Both legs of a walking toy robot hang on one rod through its gearbox. Measure x from the robot's middle, positive to its left.

The rod goes in from the right and must stay put. The right gearbox boss ends at x −20.5. Its bore is 3.97 mm from −15.5 to −12.4 and wider elsewhere. The left boss is bored 4.1 mm and ends at x 21.7. The leg levers, also bored 4.1 mm, run from 22 to 30.5 on each side and rock ±10°, 63 times a minute. The right lever needs a thrust face at x −21.7. Sockets in the leg shells, 4.35 mm wide, take the rod's ends between 35 and 44.5.

A child may push a foot sideways with 20 N, 85 mm below the rod. There is a little grease and no seal, and rooms may be damp. 100,000 robots a year, one rod in each.

The sideways push decides the steel. It bends the rod where it leaves the gearbox with 20 × 85 = 1,700 N mm, and a 4 mm section then carries 1,700/6.28 = 270 MPa. A 3 mm rod would see 640 MPa. I take boron bolt steel, quenched and tempered, which also resists wear under the levers, and plate it with nickel against damp.

At this volume it is headed from wire. Heading also forms the collar, 5.6 mm across and 1.2 mm thick, from x −21.7 to −20.5. One face of it stops against the boss and sets the depth of pressing. The other is the thrust face for the right lever.

The rod is 88 mm long, so both ends reach 44 mm from the middle, 9 mm into the sockets of the leg shells. The pressed length, from x −15.5 to −12.4, is knurled to 4.15 mm across the crests; the model shows it plain. Both ends have 0.4 mm chamfers, which lead the rod through the bores.

The model, in CadQuery:

```python
"""Hip rod. Z runs along it and is the brief's x, from the robot's middle toward its left."""

import cadquery as cq

LEVER_X = 22.0
ROD_D = 4.0
HIP_ROD_L = 88.0
COLLAR_H = 0.8
COLLAR_T = 1.2
HIP_FACE = LEVER_X - 0.3


def shaft(d, length, collar):
    """A pin with chamfered ends and a collar, about its middle."""
    return (
        cq.Workplane("XY", origin=(0, 0, -length / 2))
        .circle(d / 2)
        .extrude(length)
        .faces("<Z or >Z")
        .chamfer(d / 10)
        .union(
            cq.Workplane("XY", origin=(0, 0, collar[0]))
            .circle(d / 2 + COLLAR_H)
            .extrude(collar[1] - collar[0])
        )
    )


HIP_ROD = (ROD_D, HIP_ROD_L, (-HIP_FACE, COLLAR_T - HIP_FACE))

result = shaft(*HIP_ROD)
```
